Locking arm on the inside of a thin steel door. It turns 90 degrees, hooks behind the case's frame and keeps the foam seal squeezed. Datum: the spindle axis and the spindle's shoulder, depths counted into the case.

The spindle ends in a 7.9 square, 2.46 long. An M5 screw with an 11.8 flange clamps the arm. The frame's edge is 30.5 from the axis and its back face lies at depth 3.96. From that edge a neck rises towards the door, so the arm must be behind the frame before it gets there. The case wall stands 49.2 from the axis.

Draw the door in 0.4 beyond the frame's true place, to take up play. The pull is 49 N. The user only presses the door lightly, so the arm first meets the frame with the door about 2 proud. Greased, in damp air. 4,000 a year.

Stiffness and a wearing edge call for steel: 2.66 mm S355, laser-cut, bent and zinc plated.

A crank of 3.56 mm puts the gripping face 0.4 mm short of the frame's back face, and that difference draws the door in. The slope ends about 22 mm from the axis, well before the neck at 30.5 mm.

The arm reaches 45 mm. It lies 14.5 mm behind the frame and clears the wall by about 4 mm. It is 18 mm wide at the spindle and 16 mm at the tip. The weakest section is across the 8.1 mm square hole: 49 x 45/(9.9 x 2.66²/6) = 189 MPa with the load at the very tip, about half the yield.

The leading corner is ground at 15 degrees, 2.3 mm deep. It slips behind the frame while the door still stands proud, and then pulls it home.

CAD program (FreeCAD, mm):

```python
"""Cam."""

import FreeCAD as App
import Part
from FreeCAD import Vector
from math import radians, tan

SHEET = 0.76
DOOR_Y = -20
DRAW = 0.4  # the cam draws the door in past square, for the lock's play and the sheet's give
LOCK_L = 16
SQUARE = 8
WAVE_GAP = 0.8
CAM_Z = LOCK_L + WAVE_GAP
CAM_T, CAM_W, CAM_TIP, CAM_REACH, CAM_KNEE, CAM_SLOPE = 2.66, 18, 16, 45, 12.5, 22
CAM_CRANK = -DOOR_Y + SHEET - CAM_Z - DRAW
BEVEL, BEVEL_W, BEVEL_SKEW = 15, 9.5, 55  # lead-in across the leading corner of the gripping face
BEVEL_HEEL = App.Placement(
    Vector(CAM_REACH, CAM_TIP / 2, CAM_CRANK), App.Rotation(Vector(0, 0, 1), BEVEL_SKEW)
) * App.Placement(Vector(-BEVEL_W, 0, 0), App.Rotation())


def prism(points, direction):
    return Part.Face(Part.makePolygon(points + points[:1])).extrude(direction)


knee = CAM_KNEE + CAM_CRANK / tan(radians(CAM_SLOPE))

# Bent sheet, longer and wider than the plan that trims it
shift = CAM_T / 2 * tan(radians(CAM_SLOPE / 2))
start, end = -CAM_W, CAM_REACH + CAM_T
under_1 = Vector(CAM_KNEE + shift, 0, 0)
under_2 = Vector(knee + shift, 0, CAM_CRANK)
over_1 = Vector(CAM_KNEE - shift, 0, CAM_T)
over_2 = Vector(knee - shift, 0, CAM_CRANK + CAM_T)
strip = prism(
    [
        Vector(start, 0, 0), under_1, under_2, Vector(end, 0, CAM_CRANK),
        Vector(end, 0, CAM_CRANK + CAM_T), over_2, over_1, Vector(start, 0, CAM_T),
    ],
    Vector(0, 2 * CAM_W, 0),
).translated(Vector(0, -CAM_W, 0))
inner = 1.5 * CAM_T
for radius, corners in ((inner, (over_1, under_2)), (inner + CAM_T, (under_1, over_2))):
    bends = [e for e in strip.Edges if any(e.CenterOfMass.distanceToPoint(c) < 0.01 for c in corners)]
    strip = strip.makeFillet(radius, bends)

# Plan, with a round end about the square hole
bottom, height = -CAM_T, CAM_CRANK + 3 * CAM_T
outline = [
    Vector(0, -CAM_W / 2, bottom),
    Vector(knee + 2, -CAM_W / 2, bottom),
    Vector(CAM_REACH, -CAM_TIP / 2, bottom),
    Vector(CAM_REACH, CAM_TIP / 2, bottom),
    Vector(knee + 2, CAM_W / 2, bottom),
    Vector(0, CAM_W / 2, bottom),
]
round_end = Part.Arc(outline[-1], Vector(-CAM_W / 2, 0, bottom), outline[0]).toShape()
plan = Part.Face(Part.Wire(Part.makePolygon(outline).Edges + [round_end])).extrude(Vector(0, 0, height))
tip = [e for e in plan.Edges if e.CenterOfMass.x > CAM_REACH - 0.01 and abs(e.CenterOfMass.y) > 1]
plan = plan.makeFillet(2, tip)

side = SQUARE + 0.1
hole = Part.makeBox(side, side, height, Vector(-side / 2, -side / 2, bottom))
uprights = [e for e in hole.Edges if abs(e.CenterOfMass.x) > 1 and abs(e.CenterOfMass.y) > 1]
hole = hole.makeFillet(1, uprights)

bevel = Part.makeBox(CAM_W, 2 * CAM_W, CAM_T, Vector(0, -CAM_W, -CAM_T))
tilt = App.Placement(Vector(0, 0, 0), App.Rotation(Vector(0, 1, 0), -BEVEL))
bevel = bevel.transformed((BEVEL_HEEL * tilt).toMatrix())

cam = strip.common(plan).cut(hole).cut(bevel)

result = cam
Part.show(result)
```
